- Closes the underside of a robot chassis and carries its electronics, about 0.5 kg in all.
- Datum: chassis centre; x across, y to the rear.
- Above it: two 20 mm wide rails at x ±126, with M4 threads in their undersides at y −235, −60, 60 and 245. The end cross tubes have their outer faces at y −286 and 298.
- On top, M2.5: power module, centre (62, 45), holes ±30 by ±23; controller, centre (−62, 45), holes ±37 by ±24.
- On top, M3: power board, centre (32, 190), holes ±74 by ±38; fuse at x −98, y 184 and 246.
- Underneath, M3: card reader, centre (0, −200), holes ±48 by ±40. Its lead goes up through its centre.
- Live joints sit close above the surface.
- Two a year.

Live joints close above the plate make insulation the first need, which rules out bare aluminium. Phenolic laminate insulates by itself and is cut on a router straight from the drawing, with every hole in the same setting.

The outline is 272 x 584 mm: the outer edges of both rails, and the outer faces of the end cross tubes. That closes the frame and leaves nothing to catch beyond it.

Two millimetres is enough. Spread over the 252 mm between the rails, 5 N sags the sheet by roughly 0.4 mm at a modulus of 7 GPa. Eight Ø4.5 holes take the rail screws, so the plate comes down with its electronics for service.

The units get clearance holes, Ø2.9 for M2.5 and Ø3.4 for M3. A Ø16 hole behind the card reader passes its lead.

CAD program (build123d, mm):

```python
"""Belly plate."""

from build123d import *

SIDES = (1, -1)


def grid(xs, ys):
    return [(x, y) for x in xs for y in ys]


def both(*sizes):
    return [side * size for size in sizes for side in SIDES]


CLEAR = {2: 2.4, 2.5: 2.9, 2.9: 3.2, 3: 3.4, 3.5: 3.8, 4: 4.5, 5: 5.5}
TUBE = 20
HALF = TUBE / 2
RAIL_X = 126
BELLY_T, BELLY_SCREWS = 2, (-235, -60, 60, 245)
ARMOUR_STAND = 44
FRONT_ARMOUR = (0, -350, 129)
SIDE_ARMOUR = (272, 18, 204)
REAR_ARMOUR = (0, 362, SIDE_ARMOUR[2] - TUBE)
FRONT_POST_Y = FRONT_ARMOUR[1] + ARMOUR_STAND + HALF
REAR_POST_Y = REAR_ARMOUR[1] - ARMOUR_STAND - HALF
POWER_BOARD, POWER_BOARD_AT = (156, 84), (32, 190)
BOARD_INSET = 4
MODULE_AT = (62, 45)
MODULE_SCREWS = grid(both(30), both(23))
CONTROLLER_AT = (-62, 45)
CONTROLLER_SCREWS = grid(both(37), both(24))
READER_AT = (0, -200)
READER_SCREWS = grid(both(48), both(40))
FUSE_AT = (-98, 215)
FUSE_SCREWS = both(31)


def board_holes(size, centre=(0, 0)):
    return [(centre[0] + x, centre[1] + y) for x, y in grid(both(size[0] / 2 - BOARD_INSET), both(size[1] / 2 - BOARD_INSET))]


def around(centre, spots):
    return [(centre[0] + x, centre[1] + y) for x, y in spots]


def holes(spots, d):
    with Locations(*spots):
        Circle(d / 2, mode=Mode.SUBTRACT)


def outline(corners, radius=0, plane=Plane.XY):
    with BuildSketch() as shape:
        with BuildLine():
            Polyline(*corners, close=True)
        make_face()
        if radius:
            fillet(shape.vertices(), radius)
    face = shape.face()
    return plane * (face if face.normal_at().Z > 0 else -face)


def rectangle(xs, ys):
    return [(xs[0], ys[0]), (xs[1], ys[0]), (xs[1], ys[1]), (xs[0], ys[1])]


def flat_plate(corners, radius, thickness, *patterns):
    """A plate with rounded corners; each pattern is (spots, hole diameter)."""
    with BuildPart() as plate:
        with BuildSketch():
            add(outline(corners, radius))
            for spots, d in patterns:
                holes(spots, d)
        extrude(amount=thickness)
    return plate.part


FUSE_SPOTS = around(FUSE_AT, grid([0], FUSE_SCREWS))
POWER_BOARD_SCREWS = board_holes(POWER_BOARD, POWER_BOARD_AT)

edge = RAIL_X + HALF

result = flat_plate(rectangle((-edge, edge), (FRONT_POST_Y + HALF, REAR_POST_Y - HALF)), 8, BELLY_T,
                  (grid(both(RAIL_X), BELLY_SCREWS), CLEAR[4]),
                  (POWER_BOARD_SCREWS + around(READER_AT, READER_SCREWS) + FUSE_SPOTS, CLEAR[3]),
                  (around(MODULE_AT, MODULE_SCREWS) + around(CONTROLLER_AT, CONTROLLER_SCREWS), CLEAR[2.5]),
                  ([READER_AT], 16))
```
